A drag chain brings leads and air to a gantry that runs front to back. Its moving end needs a seat on the gantry's left side. The datum lies midway between two M4 threads in that side, which are level and 18 mm apart. A 1.2 mm cover sheet lies on that side, with clearance holes over the threads, and the seat is screwed on over it.

- The chain's end is 65 mm wide and 24 mm long. It sits on a level face 49 mm above the datum, with its centre 40.5 mm out from the cover's outer face.
- Its two M4 screws are 24 mm apart across the chain and 101 mm ahead of the datum. They go in from above, and nobody can hold a nut below.
- The moving part of chain and leads weighs about 1 kg and accelerates at 6 m/s².
- 300 a year, indoors.

The chain's seat is above, outside and well ahead of the fixing screws. One angle joins all three: 2 mm DC01, laser-cut, with a single bend, then powder-coated.

The level flange is 73 mm wide, enough for the 65 mm chain. The part is 135 mm long. It runs from 3 mm ahead of the chain's end to 10 mm behind the rear fixing screw. The upright flange keeps that full length, so it stiffens the flange that carries the chain.

The chain's weight of 10 N acts 101 mm ahead of the fixing screws. That is about 1 N m. Its acceleration adds 6 N at the chain's mid-height, 63 mm above the screws, or 0.38 N m. Together they put 77 N on each of two screws 18 mm apart, besides 5 N each of plain weight. The chain bears on the front end of the bend, so only the 24 mm beside it are counted. There the stress is 10 × 40.5 / (24 × 2² / 6) = 25 MPa, far below the 140 MPa or more at which DC01 yields.

Two 5.4 mm holes take self-clinching M4 nuts, so the chain is screwed down from above without a spanner.

CAD program (FreeCAD, mm):

```python
"""Chain bracket.

x runs to the right, y to the rear and z up, from the middle of the gantry beam's lower front edge.
The brief's datum lies at y = 41, z = 52, and the cover's outer face at x = -548.
"""

import math

import FreeCAD as App
import Part
from FreeCAD import Vector

LEFT = Vector(-1, 0, 0)
FRONT = Vector(0, -1, 0)
DOWN = Vector(0, 0, -1)
SIDES = (-1, 1)
CLEAR = {2: 2.4, 3: 3.4, 4: 4.5, 5: 5.5, 6: 6.6, 8: 9}
CLINCH_HOLE = 5.4
MID = 44
COVER_T = 1.2
WALL_TOP = 306
RAIL_20 = dict(w=20, h=17.5, waist=14.6, pitch=60, hole=6, head=9.5, sink=8.5, top=30, gap=4.6, wide=44, long=92.2, steel=65.2, along=50, across=32, m=5, deep=6)
BEAM_Y = 648
BEAM_W = 60
CARRIAGE_T = 10
BEAM_Z = WALL_TOP + RAIL_20["top"] + CARRIAGE_T
CARRIAGE_U = (453, 546.8)
Y_CHAIN = (65, 28, 71, 280, 280, 50)
Y_CHAIN_AT = (-544.5, 320, 390)
CHAIN_END = 12
CHAIN_HOLES = 24
LIFT_T, LIFT_SCREWS = 2, [(32, 52), (50, 52)]


def holes(points, way, d, depth):
    return [Part.makeCylinder(d / 2, depth, p, way) for p in points]


def bent(points, t, r):
    """The section of a sheet with one right-angled bend, below and to the left of the points; r is inside."""
    start, corner, end = [Vector(x, BEAM_W, z) for x, z in points]
    right, up = Vector(1, 0, 0), Vector(0, 0, 1)
    centre = corner - (right + up) * (r + t)
    middle = (right + up) * math.sqrt(0.5)
    outer, inner = r + t, r

    a, b = centre + up * outer, centre + right * outer
    c, d = centre + right * inner, centre + up * inner
    end_in, start_in = end - right * t, start - up * t
    edges = [
        Part.LineSegment(start, a).toShape(),
        Part.Arc(a, centre + middle * outer, b).toShape(),
        Part.LineSegment(b, end).toShape(),
        Part.LineSegment(end, end_in).toShape(),
        Part.LineSegment(end_in, c).toShape(),
        Part.Arc(c, centre + middle * inner, d).toShape(),
        Part.LineSegment(d, start_in).toShape(),
        Part.LineSegment(start_in, start).toShape(),
    ]
    return Part.Face(Part.Wire(edges))


Y_CHAIN_ENDS = [(Y_CHAIN_AT[0] + s * CHAIN_HOLES / 2, Y_CHAIN_AT[1] + Y_CHAIN[3] - CHAIN_END) for s in SIDES]

face, top = -CARRIAGE_U[1] - COVER_T, Y_CHAIN_AT[2] + Y_CHAIN[2] - Y_CHAIN[1] / 2 - BEAM_Z
line = [(Y_CHAIN_AT[0] - Y_CHAIN[0] / 2 - MID, top), (face, top), (face, LIFT_SCREWS[0][1] - 12)]
bracket = bent(line, LIFT_T, LIFT_T).extrude(FRONT * 135)
bracket = bracket.cut(holes([Vector(face, y, z) for y, z in LIFT_SCREWS], LEFT, CLEAR[4], LIFT_T))
bracket = bracket.cut(holes([Vector(x - MID, y - BEAM_Y, top) for x, y in Y_CHAIN_ENDS], DOWN, CLINCH_HOLE, LIFT_T))

result = bracket
Part.show(result)
```
